Design the central body of a six-rotor spraying drone; 300 a year. It joins six arms to the landing gear and houses the electronics, sealed to IP65 with the canopy and a bottom cover.

Datum: centre, in the plane of the arm axes, z up.

- Arms: 40 mm tubes every 60° from x, inner ends at radius 58. Each has a clamp with M3 screws at radii 87 and 99, 26 either side. Each passes a 44 mm collar, 14 deep, at the canopy's outline (radius 131 on x, 168 on the others).
- Canopy: 282 × 351 outside, 2 thick, skirt down to z −25; four M3 screws in its sides at y ±83, z −14.
- Leg sockets: under z −25, M4 at x ±107, y ±67 and ±87.
- Distribution board: 92 across, on four screws at (±35, ±20).
- Controller plate: on four screws at (±63, ±31), z 27.
- Canopy seal: foam, 4 wide and 6 high, on z 29.5, 11 inside the canopy's outline.
- Bottom cover: under z −48, six screws at radius 59.5, midway between the arms.
- Battery inlets: two, 25 × 13, centred on x ±27, z −17, with their mating faces at y −160; screwed up against z −14.5 at x ±9.5 and ±44.5, y −150.
- Cables through the deck: four 10 mm grommet holes at x ±20.5 and ±33.5, y −120, and one of 14 mm at (94.5, −41.5).

Each arm lifts with 147 N at radius 810. Pesticide, sun, 40 °C.

Six arms, four leg sockets and a sealed box in one piece call for a moulding. I choose PA6-GF30 for stiffness.

The deck is 3 mm thick, just under the arm plane, with half-round saddles for the tubes. Each arm brings up to 147 N × 0.68 m = 100 N m to the wall, too much for a flat deck. So ribs run down to a ring at z −48, with three keels under each saddle. That ring is also the floor of a well, 50 mm in radius, for the board.

Ribs are 2 to 3.5 mm thick at the deck, with 0.55° of draft, and their corners are rounded. The arm-clamp inserts go in from below, so the screws pull their heads against the bosses. The M4 inserts sit in bosses boxed in by ribs, which take the legs' twist.

The outside stands 1 mm clear of the canopy except at four pads by its screws. An upright rim carries the canopy's seal. Collar seats are drilled after moulding, since draft would spoil their fit.

The model, in build123d:

```python
"""Hub frame."""

import functools
import math
from build123d import *

ARM_ANGLES = [60 * k for k in range(6)]
TUBE_D = 40
ROOT_R = 58  # inner end of the arm
SPLIT = 0.5  # half the gap between a clamp and its saddle
TAPPING_PILOT = 2.4
PLAN = [(0, 179), (53, 163.5), (115, 127.5), (141, 90), (141, 68), (131, 36)]  # a quarter of the outline
PLAN_ROUND, END_ROUND = 20, 80  # the corners of its sides, and of its nose and tail
SKIRT_Z = -25
SKIRT_DRAFT = 3
CANOPY_WALL = 2
CANOPY_SCREWS = (-83, 83)
CANOPY_SCREW_Z = -14
INLET_X, INLET_Z, INLET_W, INLET_H, POLE_X = 27, -17, 25, 13, 6.5  # battery inlets, with two 8 mm contacts each
INLET_Y = -160
HUB_WALL, HUB_GAP, RIB, RIB_DRAFT = 3, 1, 2, 0.55
RIB_CORNER, RIB_ROOT, SADDLE_ROOT = 1.8, 1.2, 1  # the rounds where ribs meet each other, the deck and the saddles
PAD_W, PAD_GAP = 12, 0.2  # the canopy bears only on a pad at each of its screws
DECK_Z = -SPLIT - HUB_WALL  # underside of the deck
RIM_INSET = 11
RIM_Z = 29.5
WELL_R, WELL_Z, WELL_MOUTH = 50, -48, 24  # the well's floor is the ring that ties the six arms together
DEEP_RIB, KEEL_Y, DEEP_R, SHALLOW_R = 3, 11, 85, 110  # the ribs that lead to it: as deep as the well to one radius, and no deeper than the skirt from the other
COLLAR_L = 14
COLLAR_D = 44
RING_RIBS = (72, 106)  # across the arms, at these radii
WAY_W = 18  # cable way at the end of each saddle
POSTS, POST_Z = [(x, y) for x in (-63, 63) for y in (-31, 31)], 27  # for the controller plate
BAY_ANGLES = [a + 30 for a in ARM_ANGLES]
COVER_SCREW_R = 59.5
COVER_BOSS_D = 7.9
POWER_BOARD_Z = -18
POWER_BOARD_SCREWS = [(x, y) for x in (-35, 35) for y in (-20, 20)]
LEAD_WAYS, SERVICE_WAY = [(s * INLET_X + p * POLE_X, -120) for s in (-1, 1) for p in (-1, 1)], (94.5, -41.5)  # grommets through the deck
INLET_EAR, INLET_EAR_Z = 17.5, -14.5
ROOT_BOSS_D = 9
ROOT_BOSS_Z = -8
LEG_Y, LEG_BOLT_PITCH, LEG_RIB = 77, 20, 2.6
LEG_INSERT_HOLE, LEG_BOSS_D = 5.6, 11.8  # for M4 heat-set inserts, 6.3 over the knurl
LEG_BOLTS = [s * LEG_Y + d * LEG_BOLT_PITCH / 2 for s in (-1, 1) for d in (-1, 1)]
CLAMP_R = 23
CLAMP_SCREWS = [(x, y) for x in (29, 41) for y in (-26, 26)]  # from the tube's end
LEG_SOCKET = (26, 36, 32)
STUB_X = 107


def polar(radius, angle):
    return radius * math.cos(math.radians(angle)), radius * math.sin(math.radians(angle))


def both_sides(half):
    """A closed outline from its half at x >= 0."""
    return half + [(-x, y) for x, y in reversed(half) if x]


def four_quarters(quarter):
    return both_sides(quarter + [(x, -y) for x, y in reversed(quarter) if y])


def outline(points, inset=0.0, radius=0.0):
    """A polygon, with round corners if a radius is given, moved inward by inset."""
    turning = sum(a[0] * b[1] - a[1] * b[0] for a, b in zip(points, points[1:] + points[:1]))
    with BuildSketch() as shape:
        Polygon(*(points if turning > 0 else points[::-1]), align=None)
        if radius:
            fillet(shape.vertices(), radius)
        if inset:
            offset(amount=-inset, kind=Kind.INTERSECTION)
    return shape.sketch


@functools.cache
def plan(inset):
    """The canopy's outline, moved in by inset."""
    with BuildSketch() as shape:
        add(outline(four_quarters(PLAN)))
        fillet([v for v in shape.vertices() if abs(v.X) < PLAN[1][0] + 1], END_ROUND)
        fillet([v for v in shape.vertices() if abs(v.X) > PLAN[2][0] - 1], PLAN_ROUND)
        if inset:
            offset(amount=-inset, kind=Kind.INTERSECTION)
    return shape.sketch


def plan_prism(inset, z0, z1, draft):
    """The canopy's outline, moved in by inset at z0, and drawn to z1 with draft."""
    return extrude(Pos(0, 0, z0) * plan(inset), abs(z1 - z0), dir=(0, 0, z1 - z0), taper=draft, mode=Mode.PRIVATE)


def wall_r(angle):
    """Where an arm leaves the canopy's outline."""
    (x, y), a = PLAN[-1 if angle % 180 == 0 else 2], math.radians(60 if angle % 180 else 0)
    return x * math.cos(a) + y * math.sin(a)


def upright(at, z_dir, x_dir=None):
    """The place of a screw or insert: its seat, and the way its head looks."""
    return Location(Plane(at, x_dir=x_dir, z_dir=z_dir))


def turned(points):
    """The half section of a round piece about z, from (radius, z) points."""
    return Plane.XZ * outline(points)


def barrel(radius, x0, x1):
    """A cylinder along x."""
    return Solid.make_cylinder(radius, x1 - x0, Plane.YZ.offset(x0))


def drafted(x0, x1, width, z0, z1, draft, radius=0.0):
    """A block along x that narrows from z0 toward z1."""
    plan = outline([(x0, -width / 2), (x1, -width / 2), (x1, width / 2), (x0, width / 2)], radius=radius)
    return extrude(Pos(0, 0, z0) * plan, abs(z1 - z0), dir=(0, 0, z1 - z0), taper=draft, mode=Mode.PRIVATE)


def pin(radius, z0, z1, draft):
    """A round boss or core pin that narrows from z0 toward z1."""
    high, foot = abs(z1 - z0), Plane((0, 0, z0), z_dir=(0, 0, z1 - z0))
    return Solid.make_cone(radius, radius - high * math.tan(math.radians(draft)), high, foot) if draft else Solid.make_cylinder(radius, high, foot)


def pins(places, radius, z0, z1, draft=1):
    return [Pos(x, y, 0) * pin(radius, z0, z1, draft) for x, y in places]


def arm_places():
    return [Rot(0, 0, angle) for angle in ARM_ANGLES]


HUB_INSET = CANOPY_WALL + HUB_GAP
ROOT_SCREWS = [(ROOT_R + x, y) for x, y in CLAMP_SCREWS]
ROOT_BOSSES = [tuple((place * Pos(x, y, 0)).position)[:2] for place in arm_places() for x, y in ROOT_SCREWS]
LEG_BOSSES = [(x, y) for x in (-STUB_X, STUB_X) for y in LEG_BOLTS]
INLET_SCREWS = [(s * INLET_X + d * INLET_EAR, INLET_Y + 10) for s in (-1, 1) for d in (-1, 1)]
COVER_SCREWS = [polar(COVER_SCREW_R, angle) for angle in BAY_ANGLES]
LEAD_WAY_D, SERVICE_WAY_D = 10, 14
CANOPY_FACE, INSERT_D, INSERT_DEEP = PLAN[3][0] - (CANOPY_SCREW_Z - SKIRT_Z) * math.tan(math.radians(SKIRT_DRAFT)), 4, 7
CANOPY_SEATS = [upright((s * CANOPY_FACE, y, CANOPY_SCREW_Z), (s, 0, 0)) for s in (1, -1) for y in CANOPY_SCREWS]


def drill_hole(d, depth):
    """Down from z = 0, with the drill's point."""
    return make_round([(0, 0), (d / 2, 0), (d / 2, -depth), (0, -depth - d / 2 / math.tan(math.radians(59)))])


def inlet_notches():
    return [Pos(x, 0, 0) * Rot(0, 0, -90) * drafted(-INLET_Y - 2, 190, INLET_W + 4, SKIRT_Z - 1, INLET_Z + INLET_H / 2 + 1, 3) for x in (-INLET_X, INLET_X)]


def saddle(angle):
    """The hub's wall round an arm, which swells round the collar's seat."""
    seat, step = COLLAR_D / 2 + 2.5, wall_r(angle) - COLLAR_L - 4
    with BuildPart() as wall:
        with BuildSketch() as section:
            add(outline([(0, 0), (200, 0), (200, seat), (step, seat), (step - 3, CLAMP_R), (0, CLAMP_R)]))
            fillet([v for v in section.vertices() if 0 < v.X < 200], 3)
        revolve(axis=Axis.X)
    return Rot(0, 0, angle) * wall.part


def rib_plan(slim):
    """The spaces between the ribs under the deck, at a depth where the draft has taken slim off each rib."""
    legs = [(x, y) for x in (-STUB_X, STUB_X) for y in (-LEG_Y, LEG_Y)]
    with BuildSketch() as spaces:
        add(plan(HUB_INSET + HUB_WALL + slim / 2))
        Circle(WELL_R + HUB_WALL - slim / 2, mode=Mode.SUBTRACT)
        for r, thick in zip(RING_RIBS, (DEEP_RIB, RIB)):
            with PolarLocations(r, 6):
                Rectangle(thick - slim, 2 * r * math.tan(math.radians(30)) + 1, mode=Mode.SUBTRACT)
        with PolarLocations(RING_RIBS[1] / 2, 6):
            with GridLocations(1, KEEL_Y, 1, 3):  # three keels under each saddle
                Rectangle(RING_RIBS[1], DEEP_RIB - slim / 2, mode=Mode.SUBTRACT)
        with PolarLocations(100, 6, BAY_ANGLES[0]):
            Rectangle(200, DEEP_RIB - slim, mode=Mode.SUBTRACT)
        with Locations(*[(x, y + math.copysign(40, y)) for x, y in legs]):
            Rectangle(RIB - slim, 80, mode=Mode.SUBTRACT)
        with Locations(*legs):  # a box of ribs takes each leg's twist
            Rectangle(LEG_SOCKET[0] - slim, LEG_BOLT_PITCH + LEG_RIB - slim, mode=Mode.SUBTRACT)
            Rectangle(LEG_SOCKET[0] - 2 * LEG_RIB + slim, LEG_BOLT_PITCH - LEG_RIB + slim)
        for places, d in ((LEG_BOSSES, LEG_BOSS_D), (COVER_SCREWS, COVER_BOSS_D)):
            with Locations(*places):
                Circle((d - slim) / 2, mode=Mode.SUBTRACT)
    return [face for face in spaces.faces() if face.area > 30]


def hub_pockets():
    """What the core leaves hollow under the deck, with every corner round. One quarter is drawn, and mirrored."""
    foot, pockets = WELL_Z - 1, []
    for space in rib_plan(2 * (DECK_Z - foot) * math.tan(math.radians(RIB_DRAFT))):
        middle = space.center()
        if min(middle.X, middle.Y) < -1:
            continue
        with BuildPart() as pocket:
            with BuildSketch(Plane.XY.offset(foot)):
                add(space)
                offset(amount=-RIB_CORNER, kind=Kind.INTERSECTION)
                offset(amount=RIB_CORNER, kind=Kind.ARC)
            extrude(amount=DECK_Z - foot, taper=RIB_DRAFT)
            fillet(pocket.edges().group_by(Axis.Z)[-1], RIB_ROOT)
            add(saddle(ARM_ANGLES[math.degrees(math.atan2(middle.Y, middle.X)) > BAY_ANGLES[0]]), mode=Mode.SUBTRACT)
            if pocket.edges(Select.NEW):
                fillet(pocket.edges(Select.NEW), SADDLE_ROOT)
        pair = [pocket.part, pocket.part.mirror(Plane.XZ)] if middle.Y > 1 else [pocket.part]
        pockets += pair + [Rot(0, 0, 180) * half for half in pair]
    return pockets


@functools.cache
def make_hub_frame(drilled=True):
    pockets = hub_pockets()
    with BuildPart() as rim:
        add(plan_prism(RIM_INSET - 1.7, -SPLIT - 1, RIM_Z, 1))
        add(plan_prism(RIM_INSET + 1.2, RIM_Z, -SPLIT - 2, 1), mode=Mode.SUBTRACT)
    with BuildPart() as well:
        add(pin(WELL_R, -SPLIT, WELL_Z + HUB_WALL, 1))
        fillet(well.edges().group_by(Axis.Z)[0], RIB_CORNER)
        add(pin(WELL_MOUTH, WELL_Z + HUB_WALL, WELL_Z, 3))
    with BuildPart() as hub:
        add(plan_prism(HUB_INSET, SKIRT_Z, -SPLIT, SKIRT_DRAFT))
        add(rim.part)
        fillet(hub.edges(Select.NEW), RIB_ROOT)
        add(make_round([(0, SKIRT_Z), (SHALLOW_R, SKIRT_Z), (DEEP_R, WELL_Z), (0, WELL_Z)]))
        add(pockets, mode=Mode.SUBTRACT)
        pads = [Pos(0, y, 0) * drafted(-150, 150, PAD_W, SKIRT_Z, CANOPY_SCREW_Z + PAD_W / 2, 2) & plan_prism(CANOPY_WALL + PAD_GAP, SKIRT_Z, 0, SKIRT_DRAFT) - plan_prism(HUB_INSET + 1, SKIRT_Z, 0, SKIRT_DRAFT)
                for y in CANOPY_SCREWS]
        add([*pads, *pins(ROOT_BOSSES, ROOT_BOSS_D / 2, DECK_Z + 1, ROOT_BOSS_Z), *pins(INLET_SCREWS, 3.4, DECK_Z, INLET_EAR_Z), *pins(POSTS, 3.8, -SPLIT, POST_Z)])
        troughs = [Rot(0, 0, a) * (barrel(d / 2, 0, 200) & drafted(x0, x1, 60, 0, -30, 0.6)) - pin(WELL_R + HUB_WALL, -30, 0, 0.6)  # on each side of the upper wall
                   for a in ARM_ANGLES for d, x0, x1 in ((TUBE_D, 40, wall_r(a) - COLLAR_L - 1), (COLLAR_D - 1.5, wall_r(a) - RIM_INSET + 1.9, 190),
                                                         (COLLAR_D + 0.8, wall_r(a) - COLLAR_L - 2.2, wall_r(a) - RIM_INSET - 1.9))]  # the drill runs out in the last
        ways = [place * drafted(WELL_R - 5, ROOT_R + 2, WAY_W, 0, -17, 2) for place in arm_places()]
        add([well.part, *troughs, *ways, *inlet_notches()], mode=Mode.SUBTRACT)
        add(pins(POWER_BOARD_SCREWS, 3.7, WELL_Z + 1, POWER_BOARD_Z))
        inserts = pins(ROOT_BOSSES, INSERT_D / 2, 0, ROOT_BOSS_Z, 0) + pins(LEG_BOSSES, LEG_INSERT_HOLE / 2, SKIRT_Z, SKIRT_Z + 8.5, 0) + pins(LEG_BOSSES, LEG_INSERT_HOLE / 2 - 0.15, SKIRT_Z + 8, DECK_Z + 0.5, 1)
        pilots = [hole for places, z, deep in ((COVER_SCREWS, WELL_Z, 12), (INLET_SCREWS, INLET_EAR_Z, 10), (POSTS, POST_Z, -12), (POWER_BOARD_SCREWS, POWER_BOARD_Z, -8.5)) for hole in pins(places, TAPPING_PILOT / 2, z, z + deep, 0.5)]
        cores = pins(POSTS, 1.9, DECK_Z, POST_Z - 14) + pins(COVER_SCREWS, 2.1, -SPLIT, WELL_Z + 14, 0.7) + pins(POWER_BOARD_SCREWS, 1.8, WELL_Z, POWER_BOARD_Z - 11)
        add([*inserts, *pilots, *cores, *pins(LEAD_WAYS, LEAD_WAY_D / 2, 0, -5, 0), *pins([SERVICE_WAY], SERVICE_WAY_D / 2, 0, -5, 0)], mode=Mode.SUBTRACT)
        if drilled:
            add([Rot(0, 0, a) * upright((wall_r(a), 0, 0), X) * drill_hole(COLLAR_D, COLLAR_L) for a in ARM_ANGLES], mode=Mode.SUBTRACT)
            add([place * drill_hole(INSERT_D, INSERT_DEEP) for place in CANOPY_SEATS], mode=Mode.SUBTRACT)
    return hub.part


def make_round(points):
    with BuildPart() as piece:
        revolve(turned(points), Axis.Z)
    return piece.part


X = (1, 0, 0)

result = make_hub_frame()
```
